Please design the upper body cover of a camera drone; 200 a year, for rain, sun and −15 to 40 °C. Datum: airframe centre at the seam; x across, y aft, z up, in mm.

- Belly shell: meets at z 0, 164 wide at the waist and 204 at the arm roots, y −181 to 186. Its rain lip stands inside, up to z 2.5.
- M3 supports: (±82.5, ±93) and (±67.8, ±109.3) at z 12.5; (±37.5, −25) and (±37.5, 50) at z 22.5; (±68, ±9) at z 3.5; (±32, −139) at z 6.
- Arm roots: 30 wide, z −9 to 11, leaving 42° from across through (±107, ±130). Their round flanges start 24 short of those points.
- Leg brackets: leave sideways, 30 wide at y 0, up to z 3.5. Antenna leads leave at y 20, z 0.
- Antenna bases: 54.6 across under 59 mm domes, at y −130, z 8.5 and y 130, z 20. Each has three M3 screws at radius 15 and a central lead.
- Electronics: up to z 26.5.
- Trim inserts: one a side, acrylic, 88 x 14 x 1, glued on a 35° slope from x ±48.6, z 28.9 down to x ±60.1, z 20.8, y −36 to 52.

The cover has to land on supports at four heights and still shed rain, so I want walls, posts and antenna seats in one piece. That means injection moulding. ASA stands sun and weather without paint.

The wall is 1.8 mm, but only about 1.4 mm along the roof's front edge and 1.2 mm along the foot of the trim inserts' slopes. Posts of 7.5 to 10 mm reach down to the supports and widen upward by 1° a side, so the core draws out below. Roof and nose screws sit in recesses over 2.5 mm floors. The four roof recesses are over 4 mm deep and have no drain, so rain stands in them above the 3.4 mm screw holes. I therefore have these four screw heads bedded in silicone at assembly, neutral-cure because it gives off no acid to corrode the electronics. It cures for a day before the drone goes out in rain, and whoever takes the cover off cleans the recesses and beds the heads afresh.

The roof crests 31 mm above the seam, over the electronics. Each antenna gets a flat seat, and the wells around them flare upward to release from the tool. The front seat lies 11.5 mm below the rear one, as the brief sets.

Openings for the arm roots and leg brackets are 1 mm wider than what passes through, and 1.6 mm wider again at the seam, for draft. They break through the seam, so the shell drops straight over arms already fitted.

CAD program (build123d, mm):

```python
"""Top shell. x and y are the brief's; z counts from the ground, so the seam, the brief's z 0, lies at z 299."""

import functools
import math
from build123d import *

CUT = Mode.SUBTRACT
CLEAR = {2: 2.4, 2.5: 2.9, 3: 3.4, 4: 4.5}  # ISO 273 medium clearance holes
MOTOR_XY = 336
ARM_Z = 300
ARM_SWEEP = 42  # from the cross axis
ARM_LENGTH = 308  # hinge face to motor axis
PLATE = 1.5
FRAME_GAP = 20
LOWER_Z = ARM_Z - FRAME_GAP / 2 - PLATE
UPPER_Z = ARM_Z + FRAME_GAP / 2
DECK_Z = UPPER_Z + PLATE
SPACERS = [(x, y) for y in (-25, 50) for x in (-37.5, 37.5)]
SHELL_POST = 10
NOSE_SCREWS, NOSE_POST = [(x, -139) for x in (-32, 32)], 15
SHELL_WALL = 1.8
BELLY_Z, SEAM_Z, ROOF_Z = 283, 299, 303
DRAFT = 1
FLANK = {
    BELLY_Z: [(30, -170), (53, -151), (70, -124), (74, -60), (74, 60), (71, 124), (65, 160), (40, 178)],
    SEAM_Z: [(31, -181), (57, -160), (76, -132), (82, -60), (82, 60), (75, 130), (67, 166), (42, 186)],
    ROOF_Z: [(31, -178), (55, -157), (73, -130), (79, -60), (79, 60), (72, 128), (63, 163), (41, 183)],
}
ROOF = {
    ROOF_Z: FLANK[ROOF_Z],
    311: [(34, -147), (51, -132), (65, -111), (69, -56), (69, 58), (64, 114), (55, 146), (38, 166)],
    320: [(38, -107), (48, -97), (55, -84), (58, -48), (58, 56), (55, 96), (48, 116), (35, 134)],
    327: [(40, -60), (43, -55), (45, -48), (46, -34), (46, 53), (44, 68), (41, 79), (32, 92)],
    330: [(24, -20), (27, -17), (29, -12), (30, -5), (30, 42), (29, 49), (27, 55), (22, 60)],
}
SHOULDER = {  # x along the arm from the hinge face, y toward the hinge
    276: [(-33, -14), (-33, 14), (-37, 18), (-52, 18), (-52, -18), (-37, -18)],
    SEAM_Z: [(-26, -22), (-26, 21), (-32, 27), (-92, 27), (-76, -35), (-36, -35)],
    320: [(-30, -18), (-30, 16), (-35, 21), (-62, 21), (-55, -25), (-37, -25)],
}
COLLAR_R, COLLAR_FACE = 19, -24.3
CHEEK = {312: (38, 63), 318.5: (40, 62), 329: (42, 47)}  # from and to x, by height
CHEEK_Y = (-60, 56)
DOME_Y, DOME_Z = 130, (307.5, 319)  # front, rear
DOME_WELL = 32
ANTENNA_SCREW_R = 15
TANG_WIDTH = 30
SHELL_ROW = -43
TANG_Y = 11
BRACKET_WIDTH, BRACKET_NECK, BRACKET_SHELL_SEAT = 30, 302.5, 310
BRACKET_SHELL_SCREWS = [(68, y) for y in (-9, 9)]


def polar(r, angles):
    return [(r * math.cos(math.radians(a)), r * math.sin(math.radians(a))) for a in angles]


def both_sides(half):
    return [*half, *((-x, y) for x, y in reversed(half) if x)]


CORNERS = [(-1, -1), (1, -1), (-1, 1), (1, 1)]
HINGE_SIDE = [-sx * sy for sx, sy in CORNERS]
ARMS = [Pos(sx * MOTOR_XY, sy * MOTOR_XY, ARM_Z) * Rot(0, 0, 90 - sx * (90 - sy * ARM_SWEEP)) for sx, sy in CORNERS]
TANGS = [arm * Pos(-ARM_LENGTH, 0, 0) for arm in ARMS]
DOMES = [Pos(0, -DOME_Y, DOME_Z[0]), Pos(0, DOME_Y, DOME_Z[1])]
SIDE = Plane((0, 0, 0), (1, 0, 0), (0, -1, 0))  # x and z, seen from -y
END = Plane.YZ  # y and z, seen from +x


def tang_holes(rows):
    return [tuple((tang * Pos(x, y, 0)).position)[:2] for tang in TANGS for x in rows for y in (-TANG_Y, TANG_Y)]


def on_both_legs(points):
    return [(s * x, y) for s in (-1, 1) for x, y in points]


def outline(points, r=0):
    """A polygon, its corners rounded by r."""
    turning = sum(a[0] * b[1] - b[0] * a[1] for a, b in zip(points, [*points[1:], points[0]]))
    with BuildSketch() as sketch:
        Polygon(*(points if turning > 0 else points[::-1]), align=None)
        if r:
            fillet(sketch.vertices(), r)
    return sketch.sketch


def discs(points, d):
    with BuildSketch() as sketch:
        with Locations(*points):
            Circle(d / 2)
    return sketch.sketch


def pad(sketch, start, end, plane=Plane.XY, mode=Mode.ADD):
    """Extrudes the sketch between two heights over the plane."""
    extrude(plane.offset(start) * sketch, abs(end - start), dir=plane.z_dir * math.copysign(1, end - start), mode=mode)


def pocket(sketch, start, end, plane=Plane.XY):
    pad(sketch, start, end, plane, CUT)


def drill(points, d, start, end, plane=Plane.XY):
    pocket(discs(points, d), start, end, plane)


def turn(section, place=Location(), mode=Mode.ADD):
    """Revolves (radius, height) points about the place's z."""
    revolve(place * (SIDE * outline(section)), Axis.Z.located(place), mode=mode)


ALONG_X = Rot(0, 90, 0)


def drawn_in(points, wall):
    """The outline of the room inside: each side moves in by wall."""
    xs, ys = [p[0] for p in points], [p[1] for p in points]
    cx, cy, hx, hy = (max(xs) + min(xs)) / 2, (max(ys) + min(ys)) / 2, (max(xs) - min(xs)) / 2, (max(ys) - min(ys)) / 2
    return [(cx + (x - cx) * (1 - wall / hx), cy + (y - cy) * (1 - wall / hy)) for x, y in points]


def level(points, z, place=Location()):
    return place * Pos(0, 0, z) * outline(points)


def taper(sketch, foot, end, mode=Mode.ADD, angle=DRAFT):
    """A moulded pad or hollow that narrows from its foot to its end, or widens if the angle is negative."""
    extrude(Plane.XY.offset(foot) * sketch, end - foot, taper=angle, mode=mode)


def collar(wall):
    r, face = COLLAR_R - wall, COLLAR_FACE - wall
    with BuildPart() as part:
        turn([(0, -34), (r + 1, -34), (r + 1, face - 1.7), (r, face), (0, face)], ALONG_X)
        pad(outline([(-35, -25), (face - 0.5, -25), (face, 0), (face - 0.5, 25), (-35, 25)]), -25, 25, SIDE, Mode.INTERSECT)
    return part.part


@functools.cache
def hull(wall):
    """The body with its shoulders, cheeks and dome wells; with a wall, the room inside it."""
    rise = {BELLY_Z: wall, SEAM_Z: 0, ROOF_Z: -wall / 2}
    with BuildPart() as part:
        loft([level(drawn_in(both_sides(half), 1.15 * wall), z + rise[z]) for z, half in FLANK.items()], ruled=True)
        loft([level(drawn_in(both_sides(half), (1.15 if z in rise else 0.6) * wall), z + rise.get(z, -wall)) for z, half in ROOF.items()])
        for tang, side in zip(TANGS, HINGE_SIDE):
            loft([level(drawn_in([(x, side * y) for x, y in points], 1.15 * wall), z - ARM_Z + wall * step, tang) for (z, points), step in zip(SHOULDER.items(), (1, 0, -1))], ruled=True)
            add(tang * Pos(0, 0, SEAM_Z - ARM_Z) * collar(wall))
        for s in (-1, 1):
            ends = [(CHEEK_Y[0] + wall + k / 2, CHEEK_Y[1] - wall - k / 2) for k in range(3)]
            loft([level([(s * (x0 + wall), y0), (s * (x1 - wall / 2), y0), (s * (x1 - wall / 2), y1), (s * (x0 + wall), y1)], z - wall) for (z, (x0, x1)), (y0, y1) in zip(CHEEK.items(), ends)], ruled=True)
        taper(discs([(0, DOME_Y)], 2 * (DOME_WELL - 0.5 - wall)), DOME_Z[1] - 14, DOME_Z[1] - wall, angle=2)
        for dome in DOMES:
            well = [polar((DOME_WELL + wall + flare) / math.cos(math.pi / 12), range(15, 360, 30)) for flare in (0, 9)]
            loft([level(well[0], -wall, dome), level(well[1], 26 - wall, dome)], ruled=True, mode=CUT)
    return part.part


def shell_windows():
    """The openings across the seam, for the hinge roots, the leg brackets and the whip antennas' leads."""
    window = lambda half, low, top: outline(both_sides([(half, low), (half + 0.8, SEAM_Z), (half, top)]))
    with BuildPart() as part:
        for tang in TANGS:
            pad(window(TANG_WIDTH / 2 + 0.5, LOWER_Z + 1, UPPER_Z + 0.5), -38, -20, Plane(tang * Pos(0, 0, -ARM_Z) * END.location))
        for s in (-1, 1):
            pad(window(BRACKET_WIDTH / 2 + 0.5, LOWER_Z - 1.2, BRACKET_NECK), s * 62, s * 95, END)
            pad(discs([(20, SEAM_Z)], 3), s * 70, s * 90, END)
    return part.part


outside, room = hull(0), hull(SHELL_WALL)
post_top, waist = DECK_Z + SHELL_POST, on_both_legs(BRACKET_SHELL_SCREWS)
with BuildPart() as hollow:
    add(room)
    for points, d, foot in ((tang_holes([SHELL_ROW]), 7.5, DECK_Z), (SPACERS, 9, post_top), (waist, 9, BRACKET_NECK), (NOSE_SCREWS, 10, LOWER_Z + PLATE + NOSE_POST)):
        taper(discs(points, d), foot, foot + 14, CUT, -DRAFT)
with BuildPart() as part:
    add(outside)
    add(hollow.part, mode=CUT)
    split(bisect_by=Plane.XY.offset(SEAM_Z), keep=Keep.TOP)
    add(shell_windows(), mode=CUT)
    drill(tang_holes([SHELL_ROW]) + SPACERS + waist + NOSE_SCREWS, CLEAR[3], BRACKET_NECK, 335)
    taper(discs(SPACERS, 6.2), post_top + 2.5, 335, CUT, -DRAFT)  # rain stands in these: their screw heads are bedded in neutral-cure silicone
    taper(discs(waist, 6.2), BRACKET_SHELL_SEAT, 320, CUT, -DRAFT)
    taper(discs(NOSE_SCREWS, 6.6), DOME_Z[0], 320, CUT, -DRAFT)
    for dome in DOMES:
        drill(polar(ANTENNA_SCREW_R, (90, 210, 330)), CLEAR[3], -4, 1, Plane(dome))
        drill([(0, 0)], 10, -4, 1, Plane(dome))

result = part.part
```
